An air cylinder closes a small valve through a spring, so that the valve lands gently. The spring sits in a cup and is trapped by this bush, which closes the cup's mouth and guides the cup on the rod's screw.

- Cup: 6.1 mm bore, 8 mm outside.
- Screw: 4 mm shoulder, 10 long, between its head and the face of the rod.
- Spring: 5.8 outside, 4.2 inside, 9.8 free, 7.2 N/mm. It sits between the screw's head and this bush, and should be preloaded to about 20 N.
- The bush slides 0.5 on the shoulder at each closing, which raises the spring's force to 24 N.
- That force pushes the bush out of the cup.
- When the valve opens, the rod's face pushes on the bush.
- 200 a year, no lubrication.

Length is the main choice, since it sets the preload. At 3 mm the bush leaves 7 mm of the 10 mm shoulder for the spring: (9.8 - 7) x 7.2 = 20 N.

Brass C360 runs dry on the steel shoulder and turns cleanly. The bore is 4.04 mm, close enough to guide the cup without binding.

Of the 3 mm, 2.2 is a spigot in the cup and 0.8 a collar. The spigot is 6.13 mm, a 0.03 mm press fit, and this alone holds the bush in against 24 N, so a pull test is due. The 8 mm collar is flush with the cup's outside. It stops the bush at the right depth and passes the rod's push to the cup's rim, so opening strokes seat the bush and do not work it loose.

CAD program (build123d, mm):

```python
"""Spring bush. Shuts the coupling's cup, and slides on the shoulder screw."""

from build123d import *

PILOT_PLAY = 0.04
COUPLING_D = 8
DRAW_D = 4
CUP_BORE = 6.1
BUSH_L = 3
BUSH_COLLAR = 0.8
BUSH_GRIP = 0.03


def outline(plane, *corners):
    """A closed sketch through the corners (x, y), or (x, y, radius) where one is rounded."""
    with BuildSketch() as sketch:
        Polygon(*(corner[:2] for corner in corners), align=None)
        for x, y, radius in (corner for corner in corners if len(corner) == 3):
            fillet(sketch.vertices().sort_by_distance((x, y, 0))[0], radius)
    return plane * sketch.sketch


def half_section(*corners):
    """The sketch of a turned piece through the corners (diameter, z), or (diameter, z, chamfer)."""
    spots, points = [Vector(corner[0] / 2, corner[1]) for corner in corners], []
    for k, (corner, spot) in enumerate(zip(corners, spots)):
        neighbours = (spots[k - 1], spots[(k + 1) % len(spots)])
        points += [spot + (other - spot).normalized() * corner[2] for other in neighbours] if len(corner) == 3 else [spot]
    return outline(Plane.XZ, *((p.X, p.Y) for p in points))


spigot, bore, collar = CUP_BORE + BUSH_GRIP, DRAW_D + PILOT_PLAY, BUSH_L - BUSH_COLLAR
with BuildPart() as bush:
    revolve(half_section((bore, 0), (spigot, 0, 0.2), (spigot, collar), (COUPLING_D, collar), (COUPLING_D, BUSH_L), (bore, BUSH_L)), Axis.Z)

result = bush.part
```
